The knee of a 37 kg walking robot turns on one pin, and we need 60 of them a year. It stands fast in the thigh's aluminium tongue, which is 24 mm thick. On either side the shin hangs on a drawn cup needle bearing for a 20 mm shaft, without an inner ring, 12 mm wide and centred 19 mm from the tongue's middle. A link swings past 26.5 mm from that middle, so the pin must end before it.

At peak torque the outer bearing presses with 8.4 kN and the inner one with 2.0 kN the other way. The knee bends through 140° at up to 260°/s. Every gram down there swings with the leg, so keep it light.

Needles without an inner ring run directly on the pin, so its surface is a raceway and has to be hard and ground. That settles the material: 100Cr6, turned from bar, hardened through and ground to 20 mm over its whole length. One diameter is enough, because the tongue is bored 0.03 mm smaller and the pin is pressed through it.

It is 52 mm long, so each end stands 14 mm out of the tongue and covers the full width of its needles. The ends are chamfered over their last 1 mm, which leads it into the tongue and the bearings.

Bending is worst at the tongue's outer face: 8.4 kN × 7 mm = 59 N m. That leaves room for a 12 mm bore, which takes out 36% of the mass. The hollow section still has 684 mm³, so the stress is 86 MPa.

CAD program (CadQuery, mm):

```python
"""Knee pin. Pressed through the tongue; its hardened ends are the raceways of the needles."""

import cadquery as cq

KNEE_BEARING = ("HK2012", 20, 26, 12)  # one in each cheek
KNEE_PIN_BORE = 12
CHEEK_OUT = 26


def turned(profile):
    """Revolves a profile of (diameter, z) about the z axis."""
    return (
        cq.Workplane("XZ")
        .polyline([(d / 2, z) for d, z in profile])
        .close()
        .revolve(360, (0, 0), (0, 1))
    )


d, end = KNEE_BEARING[1], CHEEK_OUT
pin = turned([(KNEE_PIN_BORE, -end), (d - 1, -end), (d, 1 - end), (d, end - 1), (d - 1, end), (KNEE_PIN_BORE, end)])

result = pin
```
